A pneumatic gripper's jaw needs a plate that can be set for many workpieces. Datum: the jaw's face, z = 0; x runs outward from the gripper's centre with the jaw at zero.

1. Jaw: 26 mm wide, with M5 threads at x 23 and 43. It travels from −3 to +7 mm and pushes with 200 N.
2. Holds round parts of 34 mm and more by screwed-in pins with M5 studs 9 mm long and heads 9 mm across. The usual part is 89 mm across, on two pins a plate.
3. Also grips bars of 15 to 35 mm directly between two facing plates.
4. Screw heads must not touch the part.
5. Setters need to repeat a position by eye.
6. Coolant and chips; the plates count as payload. Four go on each robot, 600 a year.

I mill the plate from 6061-T6 and hard anodise it: light, but with a surface that stands chips. It is 103 by 52 mm and starts 12 mm from the gripper's centre.

The thickness follows from the jaw screws. With 7 mm under the head and 5 mm of head, a 14 mm plate sinks them by 2 mm. Bending is no issue at 200 N.

Two rows of twelve M5 threads, 8 mm apart and 40 mm across, take the pins. For the 89 mm part they go at x 42: the pins touch when √(49² − 20²) = 44.7 mm from centre, which is 2.7 mm of travel.

A 120° vee in the inner end grips bars. Those over about 28 mm bear on its corners. Four screw holes at 10 mm spacing let the plate sit 10 mm further in, which brings the small bars within the jaw's travel. That step is no longer than the travel itself, so with both plates alike, bars of 21 to 24 mm leave under 1 mm a side to open or to squeeze. For them only one of the two plates is set in: the jaws then close at 1 to 3 mm of travel, and the bar sits 5 mm off the gripper's centre. Tick marks every 10 mm along both sides help the setter.

The part in CadQuery (millimetres):

```python
"""Finger."""

import math
import cadquery as cq

CLEAR = {3: 3.4, 4: 4.5, 5: 5.5, 6: 6.6, 8: 9, 10: 11}
JAW_SCREWS = (23, 43)
FINGER, FINGER_START = (103, 52, 14), 12
FINGER_SCREWS, VEE_DEPTH, VEE_R = range(JAW_SCREWS[0], 54, 10), 4, 3  # a finger can be set 10 further in; the vees take bars of 12 to 38
FINGER_X = range(18, 107, 8)
FINGER_Y = (-20, 20)
TICK_X, TICK_W, TICK_L, TICK_DEPTH = range(21, 92, 10), 1.5, 9, 0.4
FINGER_SEAT, VEE_SPREAD = 7, math.tan(math.radians(60))


def make_finger():
    length, width, height = FINGER
    part = cq.Workplane("XY").box(length, width, height, centered=(False, True, False)).translate((FINGER_START, 0, 0))

    vee = (
        cq.Workplane("XY")
        .polyline([(FINGER_START + VEE_DEPTH, 0), *((FINGER_START - VEE_DEPTH, side * 2 * VEE_DEPTH * VEE_SPREAD) for side in (1, -1))])
        .close()
        .extrude(height)
        .edges("|Z").edges(">X").fillet(VEE_R)
    )
    part = part.cut(vee)

    for side in (1, -1):
        ticks = (
            cq.Workplane("XZ", origin=(0, side * width / 2, 0))
            .pushPoints([(x, height - 2 - TICK_L / 2) for x in TICK_X])
            .slot2D(TICK_L, TICK_W, 90)
            .extrude(TICK_DEPTH, both=True)
        )
        part = part.cut(ticks)

    return (
        part.faces(">Z").workplane(origin=(0, 0, height))
        .pushPoints([(x, 0) for x in FINGER_SCREWS])
        .cboreHole(CLEAR[5], 9, height - FINGER_SEAT)
        .faces(">Z").workplane(origin=(0, 0, height))
        .pushPoints([(x, y) for x in FINGER_X for y in FINGER_Y])
        .hole(5)
    )


result = make_finger()
```
